- Keeps spray out of a patrol robot's tub where its loudspeaker is mounted on the outside of a painted, upright metal wall.
- Wall: a round hole of 73 mm, with four M4 threads at ±31.5 mm across and up from its centre.
- Loudspeaker: a frame 78 mm square, corners of 8 mm radius, on the same four screws. Its basket, 72 mm across, goes through the hole.
- The screws pull the frame up by hand-tool torque only; the frame is plastic and must not warp.
- Years outdoors in sun, frost and rain; IP54.
- 25 a year.

At the middle of each side the frame overlaps the wall by only 2.5 mm, so the seal has to be a flat sheet that covers the whole land; a cord would find no room.

I choose EPDM, which stands sun and frost, 1 mm thick. The screws squeeze it to about 0.8 mm, enough to take up the paint's unevenness without bending a plastic frame. It is cut by laser from sheet, so it needs no die at this volume.

The outline is 82 mm square, 2 mm proud of the frame all round, so a slightly shifted gasket still lies under every edge. The middle hole is 73 mm like the wall's, and clears the basket. Four 4.5 mm holes pass the screws, each with 5.8 mm of rubber left toward the middle. Water can still creep in along the screws themselves, so threadlocker has to close their threads.

CAD program (build123d, mm):

```python
"""Speaker gasket."""

from build123d import *

WASHER_T = 1
CLEAR = {2.5: 2.9, 3: 3.4, 4: 4.5, 5: 5.5, 6: 6.6, 8: 9, 12: 12.5}
SPEAKER_W = 78
SPEAKER_HOLE = 73
SPEAKER_SCREWS = [(x, y) for x in (-31.5, 31.5) for y in (-31.5, 31.5)]


def holes(diameter, spots, depth=None):
    """Holes at these spots, along their z axes."""
    with Locations(*spots):
        Hole(diameter / 2, depth)


with BuildPart() as gasket:
    with BuildSketch():
        RectangleRounded(SPEAKER_W + 4, SPEAKER_W + 4, 8)
    extrude(amount=WASHER_T)
    Hole(SPEAKER_HOLE / 2)
    holes(CLEAR[4], SPEAKER_SCREWS)

result = gasket.part
```
